When our underwater vehicle docks beneath its cage, two steel pins on its back must find their way into the cage and then hold its heading. Design what receives a pin. There are two, 560 mm either side of the lift axis, so 24 a year.

Heights count down from the underside of the cage's 20 mm steel floor, which has four 11 mm holes on a 110 mm circle, at 45 degrees. The screws through them are 45 mm long. When docked, the pin's tip is 40 mm down and 20 mm across; it widens to its full 60 mm at 80 mm down. It can rise 10 mm further. The vehicle's fittings begin at 189 mm.

If the pilot turns at full thrust while docked, each pin pushes sideways with 11.5 kN. Pins arrive up to 50 mm off centre, in seawater, many times a week.

A pin that arrives 50 mm off needs a wide funnel, and one that scrapes in every day needs a wall that doesn't gouge it. I turn the socket from acetal bar, 150 mm across and 150 mm long.

The mouth opens to 138 mm, so the 20 mm tip is caught up to 59 mm off centre. Over 45 mm it narrows to a straight 66 mm bore. That leaves 3 mm round the pin, which at 560 mm from the axis is a heading error of about 0.3 degrees.

When docked, 25 mm of the pin's full diameter stands in the straight bore. The 11.5 kN then presses with 11,500 / (60 × 25) = 7.7 MPa, well within acetal.

Four M10 threads, 34 mm deep, take the 25 mm of screw that passes the floor. Below the socket 39 mm stay free, and 29 when the vehicle rises.

CAD program (CadQuery, mm):

```python
"""Docking socket."""

import cadquery as cq

DOCK_PIN_D = 60
DOCK_SOCKET_HIGH = 150

bore, r = DOCK_PIN_D / 2 + 3, 75

# A half section of (radius, z) points, revolved about z.
socket = (
    cq.Workplane("XZ")
    .polyline([
        (bore, 0),
        (bore, 45 - DOCK_SOCKET_HIGH),
        (r - 6, -DOCK_SOCKET_HIGH),
        (r, -DOCK_SOCKET_HIGH),
        (r, 0),
    ])
    .close()
    .revolve(360, (0, 0, 0), (0, 1, 0))
)

holes = cq.Workplane("XY").polarArray(55, 45, 360, 4).circle(10 / 2).extrude(-34)

result = socket.cut(holes)
```
